A servo motor tilts a robot's wrist through four gear stages. Your part is the first gear, carried by the motor's shaft alone.

Measure from the end of that shaft. The shaft is 20 mm across and has a bore of 12 mm, 22 deep, with a 4 mm cross hole 6 mm in from the end. The wheel to be driven has 76 teeth, module 1.5, pressure angle 20°; it lies from 5 to 19 mm in front of the shaft's end, and its axis is 70.5 mm away.

The motor gives 9 N m, and about 16 at peak, in both directions, at up to 2,400 rpm in oil splash. Mesh play is 0.09 mm, half of it from this gear. It must be possible to change the gear without scrapping the motor. Make 500 a year.

Eighteen teeth fill the centre distance: 2 × 70.5 / 1.5 − 76. At peak they carry 16 / 0.0135 = 1.2 kN, reversing, so the gear is hobbed from 16MnCr5 and case-hardened.

The teeth run from 4 to 20 mm in front of the shaft, 1 mm past the wheel at each side. Keeping them that close to the motor keeps the overhang short. The 4 mm between is a neck of 20 mm diameter. It bears on the shaft's end face, and as the teeth's root circle is 23.25 mm, the hob runs out clear of it.

A ground shank of 11.99 mm slides 20 mm into the bore and centres the gear; it stops 2 mm short of the bottom, so the neck seats first. A 4 mm cross pin carries the torque, with 16 / 0.012 = 1.3 kN on each of its two sections. Driven out, it frees the gear; a shrunk or glued shank wouldn't come off so easily.

The part in CadQuery (millimetres):

```python
"""Axis 5 pinion. z runs from the motor toward the teeth; the end of the motor's shaft lies at z = 105."""

import math
import cadquery as cq

MESH_PLAY = 0.09
CHAMFER = 0.5

# Motor
MOTOR_5_SEAT = 89
NOSE = 16  # how far the shaft stands out
SOCKET = (12, 22)  # bore and depth for the pinion's shank
PIN = 4  # diameter of the cross pin that carries the torque
SHANK = SOCKET[0] - 0.01
PIN_OUT = NOSE - 1.5 * PIN  # How far the cross pin lies in front of the flange.

# Pinion
NECK = 20
MODULE, COUNT, LOW, HIGH = 1.5, 18, 109, 125
PRESSURE = math.radians(20)


def polar(r, angle):
    return r * math.cos(math.radians(angle)), r * math.sin(math.radians(angle))


def involute(a):
    return math.tan(a) - a


pitch = MODULE * COUNT / 2
base = pitch * math.cos(PRESSURE)
root = MODULE * (COUNT - 2.5) / 2
top = MODULE * (COUNT + 2) / 2


def half(r):
    """Half the angle that a tooth takes up at radius r."""
    thickness = math.pi * MODULE / 2 - MESH_PLAY / 2
    return math.degrees(thickness / 2 / pitch + involute(PRESSURE) - involute(math.acos(min(base / r, 1))))


def rim():
    """Involute spur teeth between two heights; one tooth stands on +x."""
    radii = [base + (top - base) * t for t in (0, 0.08, 0.25, 0.5, 0.75, 1)]
    outline = cq.Workplane("XY", origin=(0, 0, LOW)).moveTo(*polar(base, -half(base)))
    for k in range(COUNT):
        a, b = 360 * k / COUNT, 360 * (k + 1) / COUNT
        outline = (
            outline
            .spline([polar(r, a - half(r)) for r in radii[1:]], includeCurrent=True)
            .lineTo(*polar(top, a + half(top)))
            .spline([polar(r, a + half(r)) for r in radii[-2::-1]], includeCurrent=True)
            .lineTo(*polar(root, a + half(base)))
            .lineTo(*polar(root, b - half(base)))
            .lineTo(*polar(base, b - half(base)))
        )
    return outline.close().extrude(HIGH - LOW)


shaft_end = MOTOR_5_SEAT + NOSE
start = shaft_end - SOCKET[1] + 2

# The shank is pinned in the shaft of a motor whose flange lies at the seat.
shank = (
    cq.Workplane("XY", origin=(0, 0, start))
    .circle(SHANK / 2)
    .extrude(shaft_end - start)
    .faces("<Z")
    .chamfer(CHAMFER)
)
neck = (
    cq.Workplane("XY", origin=(0, 0, shaft_end))
    .circle(NECK / 2)
    .extrude(LOW - shaft_end)
    .faces("<Z")
    .chamfer(CHAMFER)
)
pin_hole = (
    cq.Workplane("YZ", origin=(0, 0, MOTOR_5_SEAT + PIN_OUT))
    .circle(PIN / 2)
    .extrude(SHANK, both=True)
)

result = rim().union(neck).union(shank).cut(pin_hole)
```
